This beam carries a rear wheel of a field robot, ten a year. Measure from its pivot axis, which runs fore and aft. There it takes a welded steel sleeve, 36 mm across and 94 mm long, between frame cheeks 100 mm apart. A 170 mm motor plate is welded on square, its near face 299 mm out; its bolt heads, 13 mm across, sit 58 mm to each side of the middle and 30 mm above and below it. Two damper ears, 4 mm thick, 20 mm long and 24 mm apart, stand 120 mm out on a face 40 mm above the axis. A glued cable clip, 20 x 14 mm, sits 90 mm out and 30 mm to one side on the same face. A rut puts 2,000 N upward on the tyre, 345 mm out, and 5.3 kN down through the ears.

A straight beam between a pivot and a flat plate is a length of box tube: 80 x 80 x 4 in S235, sawn to 324 mm. Its half height of 40 mm puts the top wall where the ears stand. Its width leaves 10 mm to each cheek and 11.5 mm to the motor's bolt heads.

As a beam it is hardly loaded: 2,000 N x 225 mm / 29,300 mm³ ≈ 15 MPa at the ears. The wall is set by the ears themselves, which press on the middle of the top face. If 100 mm of its length shares the load, a 4 mm wall sees about 150 MPa; 3 mm would see about 270 MPa and yield.

The sleeve passes through both side walls in 36.2 mm seats, cut in a jig so that the pivot lies square to the tube. The tube runs 25 mm past the axis, which leaves about 7 mm of wall beyond the seat, so the weld goes all the way round.

The part in build123d (millimetres):

```python
"""Rear swing arm."""

from build123d import *

PIVOT_X, KINGPIN_X = 60, 315
SWING_TUBE, SWING_WALL, SWING_END = 80, 4, 25
SLEEVE_D = 36
WEB_X = 359
CUT = Mode.SUBTRACT
UP = (Align.CENTER, Align.CENTER, Align.MIN)


def rod(d, z0, z1, mode=Mode.ADD, at=(Pos(),)):
    """A cylinder along the z of each place."""
    with Locations(*[place * Pos(0, 0, z0) for place in at]):
        Cylinder(d / 2, z1 - z0, align=UP, mode=mode)


def slab(w, h, r, z0, z1, mode=Mode.ADD, at=Pos()):
    """A rounded rectangle, extruded along the z of a place."""
    with BuildSketch(Plane(at * Pos(0, 0, z0))) as sketch:
        RectangleRounded(w, h, r)
    extrude(sketch.sketch, z1 - z0, mode=mode)


end = WEB_X
kingpin = False

with BuildPart() as tube:
    length = end - PIVOT_X + SWING_END
    along = Pos(length / 2 - SWING_END, 0, 0) * Rot(0, 90, 0)
    slab(SWING_TUBE, SWING_TUBE, 1.5 * SWING_WALL, -length / 2, length / 2, at=along)
    slab(SWING_TUBE - 2 * SWING_WALL, SWING_TUBE - 2 * SWING_WALL, 0.5 * SWING_WALL, -length / 2, length / 2, CUT, along)
    rod(SLEEVE_D + 0.2, -SWING_TUBE, SWING_TUBE, CUT, [Rot(90, 0, 0)] + [Pos(KINGPIN_X - PIVOT_X, 0)] * kingpin)

result = tube.part
```
